This block is the core of a swivelling sensor head. Datum: the swivel axis, x to the right, y to the rear.

- Left end, x -44.5: a motor shaft, 6.35 mm with a flat facing forward, enters 17.5 mm.
- Right end, x 30.5: a 10 mm pivot pin, turned to 10.04 mm and pressed in 12 mm deep.
- Front, y -27: a plate with M4 screws at x 0 and ±25, z 11, and 3 mm dowels at x -18 and 24, z 0.
- A sprung camera hangs below on two 6 mm posts, turned to 5.97 mm, at x ±16, y 11. It must slide 8 mm without jamming or shake. Its springs press on the underside at z -17, and its stop bar, 44 x 12 mm, rests on top at z 19.
- A switch, 4 mm in diameter, looks up at that bar from between the posts.
- Torque: 0.7 N m at most.
- Output: 25 a year.

Shaft, pivot and camera posts all need true bores in one body, so the hub is a solid block of 6061, 75 x 46 x 36 mm, milled and reamed.

Two posts in two close holes would jam on the smallest error in spacing. Only the right one runs in a full reamed bore, 36 mm long, or six diameters, which keeps the camera upright. The left one runs in a slot 7 mm deep, free along x, that only stops the camera from turning. Above the slot the hole opens to 8.5 mm.

An M4 set screw bears on the shaft's flat. It is reached from the front through a 5.5 mm hole, 15 mm deep. The switch stands in a 4.1 mm bore between the posts and is clamped by a set screw from the rear, so its gap to the bar can be set. The pivot's bore passes 3 mm in front of the right post's.

The part in CadQuery (millimetres):

```python
"""Swivel hub."""

import cadquery as cq

PITCH = {1.6: 0.35, 2.5: 0.45, 3: 0.5, 4: 0.7, 5: 0.8, 6: 1, 10: 1.5}
CORE = {1.6: 1.25, 2.5: 2.05, 3: 2.5, 4: 3.3, 5: 4.2, 6: 5, 10: 8.5}
CLEAR = {1.6: 1.8, 2.5: 2.9, 3: 3.4, 4: 4.5, 5: 5.5, 6: 6.6}
LEAD_IN = 0.5
PRESS, SLIP = 0.01, 0.02  # dowel holes are reamed so much under size, the motor shaft's bore so much over
DOWEL_SLOT = 1.5  # the left post's slot is so much longer than wide
STEPPER_SHAFT = 6.35
SWIVEL_BRAKE_L = 14
HUB_W, HUB_FRONT, HUB_REAR, HUB_LOW, HUB_TOP, HUB_BORE_L = 89, -27, 19, -17, 19, 19
HUB_RIGHT = HUB_W / 2 - SWIVEL_BRAKE_L
STATION_PITCH = 25
STATIONS = [STATION_PITCH * k for k in (-1, 0, 1)]
HUB_SCREW_Z = 11
SET_SCREW_X = -31
HUB_DOWELS, HUB_DOWEL_DEPTH = [(x, 0) for x in (-18, 24)], 6
PIVOT_D = 10
PIVOT_SEAT_L = 12
CAMERA_Y = 11
POST_D = 6
POST_WAY = 8.5
POST_SLOT_DEPTH = 7
POSTS = [(s * 16, CAMERA_Y) for s in (1, -1)]  # the first runs in a reamed hole, the second in a slot
TOUCH_D = 4
TOUCH_SCREW = (0, HUB_REAR, 10)


def seat(body, plane, origin, d, depth):
    return (
        body.copyWorkplane(cq.Workplane(plane, origin=origin))
        .pushPoints([(0, 0)])
        .cskHole(d, d + 2 * LEAD_IN, 90, depth)
    )


def tapped(body, points, d, depth):
    """Blind threads; the core hole goes three pitches deeper."""
    return body.pushPoints(points).cboreHole(CORE[d], d, depth, depth + 3 * PITCH[d])


def pressed(body, points, d, depth):
    """Holes that grip their dowels."""
    return body.pushPoints(points).hole(d - PRESS, depth)


hub = cq.Workplane("XY", origin=(-HUB_W / 2, HUB_FRONT, HUB_LOW)).box(
    HUB_RIGHT + HUB_W / 2, HUB_REAR - HUB_FRONT, HUB_TOP - HUB_LOW, centered=False
)
hub = seat(hub, "ZY", (-HUB_W / 2, 0, 0), STEPPER_SHAFT + SLIP, HUB_BORE_L)
hub = seat(hub, "YZ", (HUB_RIGHT, 0, 0), PIVOT_D, PIVOT_SEAT_L)

front = cq.Workplane("XZ", origin=(0, HUB_FRONT, 0))
hub = tapped(hub.copyWorkplane(front), [(x, HUB_SCREW_Z) for x in STATIONS], 4, 9.5)
hub = pressed(hub.copyWorkplane(front), HUB_DOWELS, 3, HUB_DOWEL_DEPTH)
hub = (
    hub.copyWorkplane(front)
    .pushPoints([(SET_SCREW_X, 0)])
    .cboreHole(4, CLEAR[5], 15, -HUB_FRONT)
)

guide, fork = POSTS
hub = seat(hub, "YX", (*guide, HUB_LOW), POST_D, HUB_TOP - HUB_LOW)
hub = (
    hub.copyWorkplane(cq.Workplane("YX", origin=(*fork, HUB_LOW)))
    .pushPoints([(0, 0)])
    .slot2D(DOWEL_SLOT + POST_D, POST_D, 90)
    .cutBlind(-POST_SLOT_DEPTH)
)

top = cq.Workplane("XY", origin=(0, 0, HUB_TOP))
hub = (
    hub.copyWorkplane(top)
    .pushPoints([fork])
    .hole(POST_WAY, HUB_TOP - HUB_LOW - POST_SLOT_DEPTH)
    .copyWorkplane(top)
    .pushPoints([(0, CAMERA_Y)])
    .hole(TOUCH_D + 0.1, HUB_TOP - HUB_LOW)
    .copyWorkplane(cq.Workplane("ZX", origin=TOUCH_SCREW))
    .pushPoints([(0, 0)])
    .hole(3, HUB_REAR - CAMERA_Y)
)

result = hub
```
